- Job: carry a carbide insert that cuts ring grooves 17.78 mm deep into the end face of turned work, and grip or release it by one screw.
- Datum: X from the rear end, Y from the right side toward the work's axis, Z from the base.
- Tool post: 25.4 mm square shank, at least 90 mm plain.
- Insert: 5 mm wide, centred on Y 2.2; 25 mm long, ends relieved 7°. Edge at X 152.4, Z 25.4. 120° V grooves top and bottom, roots 4.24 mm apart, the lower 4.17 mm below the edge.
- Screw: M5 × 16 cap screw, vertical at X 120.5, Y 9.5, head seated at Z 31.5, 5 kN pull.
- Groove: 60 to 70 mm outside diameter, its axis level with the edge.
- Loads at the edge: 1,500 N down, 700 N rearward, 300 N sideways.
- Tightening without an insert must leave no permanent bend.
- Coolant, chips, damp storage.
- 1,500 a year.

The groove's walls shape the front end. The smallest groove allows a convex flank of R 29.7 and the largest a concave one of R 30.3, each 0.3 mm clear, so the blade is a 4.4 mm thick piece of ring. It sweeps out with R 8 from 16.4 mm behind the edge; at full depth that takes 0.12 mm of the clearance at the groove's mouth and leaves 0.18 mm.

The gripping jaw is part of the same steel. A slit frees it, and a 2.25 mm web over a 5.5 mm cross hole lets it bend. On an empty seat the screw's 50 N·m about the hole would fold that web, so the slit is only 0.3 mm and shuts first.

Two V ridges hold the insert with 0.1 mm of free play. The upper one falls 1° forward, so it grips at its nose. A 7° stop takes the rearward force.

I mill the body from wear steel supplied at 450 HB: no quench can warp the blade, and 1,500 a year would not repay forging dies. Wire erosion cuts the slit, and nickel plating resists rust.

The part in build123d (millimetres):

```python
"""Body."""

from math import cos, radians, tan
from build123d import *

SHANK = 25.4  # 1 inch square lathe shank; the cutting edge lies level with its top
LENGTH = 151.5
BREAK = 0.5  # chamfer on outer edges
ROOT_R = 0.5  # at the foot of the steps
HINGE_X, HINGE_TOP, HINGE_CHAMFER = 104.5, 31.5, 1.5  # lower step
HEAD_X, HEAD_TOP, HEAD_CHAMFER = 111.5, 35, 0.8  # upper step
FRONT_X, FRONT_Y, FRONT_ANGLE = 126.5, 9.5, 15  # the front falls back beyond FRONT_Y
CORNER_X, CORNER_ANGLE, CORNER_R = 114.5, 34, 6  # the far corner is cut off
BEVEL = 3  # along the far top edge
GROOVE_ID, GROOVE_OD = 50, 70  # the first groove lies between these diameters
BLADE = 4.4  # thickness at the height of the edge
HEEL_Y, HEEL_R = 8, 0.8  # the ring is trimmed to a rounded heel
SWEEP_X, SWEEP_R = 128, 8  # from SWEEP_X + SWEEP_R back, just inside the full groove, both flanks sweep out into a buttress
BUTTRESS_Y, BUTTRESS_R = 8.5, 6.5  # its side, which blends into the head's front
LEDGE_Z, LEDGE_R = 19, 1.5  # its top, below the insert
JAW_ROOT_R = 2.2
NOSE_ANGLE = 25
SLOPE_X, SLOPE_ANGLE, JAW_X = 129, 30, 142
TIP_CHAMFER = 1.2  # on the outer corners of jaw and nose
INSERT_W, INSERT_L, INSERT_ANGLE, EDGE_X = 5, 25, 7, 152.4
SEAT_Z, JAW_Z = 21, 25.8  # crests of the ridges; the unused edge passes under the jaw
RIDGE_ANGLE, LAND = 30, 0.8
GRIP_X, GRIP_ANGLE, LEAD_ANGLE = 141, 1, 17  # the jaw's ridge falls toward its nose, grips there and ends in a lead-in
SEAT_X = 150.7  # the blade's ridge ends in a like lead-in
STOP_LOW, STOP_HIGH, ROOM_X = 22.3, 23.8, 127.1  # above the stop the unused edge has room
RIDGE_X, RAMP_X, RAMP_R = 131, 134, 4  # the ridges run out in ramps
FLOOR_Z, FLOOR_R, CEILING_Z = 19.7, 1.6, 27.4  # behind them the pocket goes no deeper than their feet
SLIT, SLIT_Z = 0.3, 25.55
HOLE_X, HOLE_Z, HOLE_D, HOLE_CHAMFER = 110.5, 26.5, 5.5, 0.3
MOUTH_X, MOUTH_Z = 115, 27.5  # the slit flares into the hole and leaves no thin lip
SCREW_X, SCREW_Y = 120.5, 9.5
SCREW_D = 5
PITCH = 0.8
COUNTERBORE_D, COUNTERBORE_DEPTH = 9.5, 3.5
CLEAR_D, THREAD_DEPTH, DRILL_DEPTH = 5.5, 23, 25.5  # the thread goes four pitches past the screw's tip


def rise(run, angle):
    return run * tan(radians(angle))


def stop_at(z):
    """The place at height z where the insert's rear flank bears."""
    return EDGE_X - INSERT_L + rise(SHANK - z, INSERT_ANGLE), z


SIDE_CLEARANCE = (INSERT_W - BLADE) / 2
CONVEX_R = GROOVE_ID / 2 + INSERT_W - SIDE_CLEARANCE  # clears the outer wall of the smallest groove
CONCAVE_R = GROOVE_OD / 2 - INSERT_W + SIDE_CLEARANCE  # clears the inner wall of the largest
FOOT_X = LENGTH - rise(SEAT_Z, NOSE_ANGLE)
JAW_TOP = HEAD_TOP - rise(JAW_X - SLOPE_X, SLOPE_ANGLE)
SLIT_LOW, SLIT_HIGH = SLIT_Z - SLIT / 2, SLIT_Z + SLIT / 2
CORNER = Axis((CORNER_X, SHANK, 0), (1, -rise(1, CORNER_ANGLE), 0)).intersect(
    Axis((FRONT_X, FRONT_Y, 0), (-rise(1, FRONT_ANGLE), 1, 0)))
REAR = [(BREAK, 0), (0, BREAK), (0, SHANK - BREAK), (BREAK, SHANK)]
STEPS = [(HINGE_X, SHANK, ROOT_R), (HINGE_X, HINGE_TOP - HINGE_CHAMFER), (HINGE_X + HINGE_CHAMFER, HINGE_TOP),
         (HEAD_X, HINGE_TOP, ROOT_R), (HEAD_X, HEAD_TOP - HEAD_CHAMFER), (HEAD_X + HEAD_CHAMFER, HEAD_TOP)]
JAW = [(SLOPE_X, HEAD_TOP), (JAW_X, JAW_TOP), (JAW_X, SEAT_Z)]
NOSE = [(LENGTH, SEAT_Z), (FOOT_X, 0)]
JAW_CREST = [(JAW_X, JAW_Z + rise(JAW_X - GRIP_X, LEAD_ANGLE)), (GRIP_X, JAW_Z), (RIDGE_X, JAW_Z + rise(GRIP_X - RIDGE_X, GRIP_ANGLE))]
SEAT_CREST = [(SEAT_X, SEAT_Z), (EDGE_X, SEAT_Z - rise(EDGE_X - SEAT_X, LEAD_ANGLE))]
CEILING = [(RAMP_X, JAW_Z + rise(GRIP_X - RAMP_X, GRIP_ANGLE)), (RIDGE_X, CEILING_Z, RAMP_R)]
SLIT_OUTLINE = [(FRONT_X, SLIT_HIGH), (MOUTH_X, SLIT_HIGH), (HOLE_X, MOUTH_Z), (HOLE_X, SLIT_LOW), (ROOM_X, SLIT_LOW),
                (ROOM_X, STOP_HIGH), stop_at(STOP_HIGH)]
FLOOR = [stop_at(STOP_LOW), (FRONT_X, FLOOR_Z, FLOOR_R), (RIDGE_X, FLOOR_Z, RAMP_R), (RAMP_X, SEAT_Z)]
LOWER_FRONT = [(CORNER_X, SHANK), (CORNER.X, CORNER.Y, CORNER_R),
               (FRONT_X + rise(FRONT_Y - BUTTRESS_Y, FRONT_ANGLE), BUTTRESS_Y, BUTTRESS_R), (EDGE_X, BUTTRESS_Y)]
UPPER_FRONT = [(CORNER.X, CORNER.Y), (FRONT_X, FRONT_Y), (FRONT_X, BLADE, JAW_ROOT_R), (EDGE_X, BLADE)]


def outline(corners):
    """A polygon, rounded at the corners that have a radius."""
    with BuildSketch() as sketch:
        Polygon(*[corner[:2] for corner in corners], align=None)
        for u, v, radius in (corner for corner in corners if len(corner) == 3):
            fillet(sketch.vertices().sort_by_distance((u, v))[0], radius)
    return sketch.sketch


def ring():
    """The section in (Y, Z) that stays clear of both walls of the groove."""
    with BuildSketch() as sketch:
        with Locations((CONVEX_R, SHANK)):
            Circle(CONVEX_R)
        with Locations((BLADE + CONCAVE_R, SHANK)):
            Circle(CONCAVE_R, mode=Mode.SUBTRACT)
        split(bisect_by=Plane.YZ.offset(HEEL_Y), keep=Keep.BOTTOM)
        fillet(sketch.vertices().group_by(Axis.X)[-1], HEEL_R)
    return sketch.sketch


def ridge(crest, way):
    """A V ridge in (Y, Z), run on past both flanks of the blade; its feet lie that way from the crest."""
    foot = crest + way * rise((BLADE - LAND) / 2 + BREAK, RIDGE_ANGLE)
    return [(-BREAK, foot), ((BLADE - LAND) / 2, crest), ((BLADE + LAND) / 2, crest), (BLADE + BREAK, foot)]


with BuildPart() as body:
    with BuildSketch(Plane.XZ):
        add(outline(REAR + STEPS + JAW + NOSE))
    extrude(amount=SHANK, dir=(0, 1, 0))
    chamfer(body.faces().filter_by(Axis.Y).edges(), BREAK)

    # Cut-off corner and slanted front, which runs into the buttress
    with BuildSketch():
        add(outline([*LOWER_FRONT, (EDGE_X, SHANK)]))
    extrude(amount=HEAD_TOP, dir=(0, 0, 1), mode=Mode.SUBTRACT)

    # Both flanks of the ring, its heel and the sweep at its root
    with BuildPart(mode=Mode.SUBTRACT) as waste:
        with BuildSketch(Plane.YZ.offset(SWEEP_X)):
            Circle(3 * SHANK)
            add(ring(), mode=Mode.SUBTRACT)
        extrude(amount=EDGE_X - SWEEP_X)
        fillet(waste.faces().sort_by(Axis.X)[0].inner_wires().edges(), SWEEP_R)

    # Above the buttress the front goes on to the jaw
    with BuildPart(mode=Mode.SUBTRACT) as waste:
        with BuildSketch(Plane.XY.offset(LEDGE_Z)):
            add(outline([*UPPER_FRONT, (EDGE_X, CORNER.Y)]))
        extrude(amount=HEAD_TOP, dir=(0, 0, 1))
        foot = waste.faces().sort_by(Axis.Z)[0].edges()
        fillet(foot.filter_by_position(Axis.X, 0, LENGTH).filter_by_position(Axis.Y, 0, CORNER.Y - 1), LEDGE_R)

    # Bevel along the far top edge, chamfers along the head's front and on the tips of jaw and nose
    with BuildSketch(Plane.YZ.offset(HINGE_X)):
        Polygon((SHANK, HEAD_TOP - BEVEL), (SHANK, HEAD_TOP), (SHANK - BEVEL, HEAD_TOP), align=None)
    extrude(amount=FRONT_X - HINGE_X, mode=Mode.SUBTRACT)
    top = body.faces().sort_by(Axis.Z)[-1].edges()
    chamfer(top.filter_by_position(Axis.X, SCREW_X, EDGE_X).filter_by_position(Axis.Y, BLADE / 2 + BREAK, SHANK), BREAK)
    with BuildSketch(Plane.XY.offset(JAW_Z)):
        Polygon((JAW_X - TIP_CHAMFER, 0), (JAW_X, 0), (JAW_X, TIP_CHAMFER), align=None)
    extrude(amount=HEAD_TOP - JAW_Z, mode=Mode.SUBTRACT)
    with BuildSketch(Plane.XY.offset(SEAT_Z)):
        Polygon((LENGTH - TIP_CHAMFER / cos(radians(NOSE_ANGLE)), 0), (LENGTH, 0), (LENGTH, TIP_CHAMFER), align=None)
    extrude(amount=SEAT_Z, dir=(FOOT_X - LENGTH, 0, -SEAT_Z), mode=Mode.SUBTRACT)

    # Seat between two V ridges
    for x, low, high in sorted([(x, SEAT_Z, z) for x, z in JAW_CREST] + [(x, z, JAW_TOP) for x, z in SEAT_CREST]):
        with BuildSketch(Plane.YZ.offset(x)):
            Polygon(*ridge(low, -1), *reversed(ridge(high, 1)), align=None)
    loft(ruled=True, mode=Mode.SUBTRACT)

    # Screw hole: clear through the jaw, M5 below the slit
    with Locations((SCREW_X, SCREW_Y, HEAD_TOP)):
        CounterBoreHole(CLEAR_D / 2, COUNTERBORE_D / 2, COUNTERBORE_DEPTH, HEAD_TOP - SLIT_Z)
        Hole(SCREW_D / 2, THREAD_DEPTH)
        Hole((SCREW_D - PITCH) / 2, DRILL_DEPTH)

    # Cross hole, countersunk at both ends
    with Locations(Plane.XZ * Pos(HOLE_X, HOLE_Z)):
        Hole(HOLE_D / 2)
    chamfer(body.edges(Select.LAST).filter_by(GeomType.CIRCLE), HOLE_CHAMFER)

    # Slit, and the pocket with the stop
    with BuildSketch(Plane.XZ):
        add(outline(CEILING + SLIT_OUTLINE + FLOOR))
    extrude(amount=SHANK, dir=(0, 1, 0), mode=Mode.SUBTRACT)

result = body.part
```
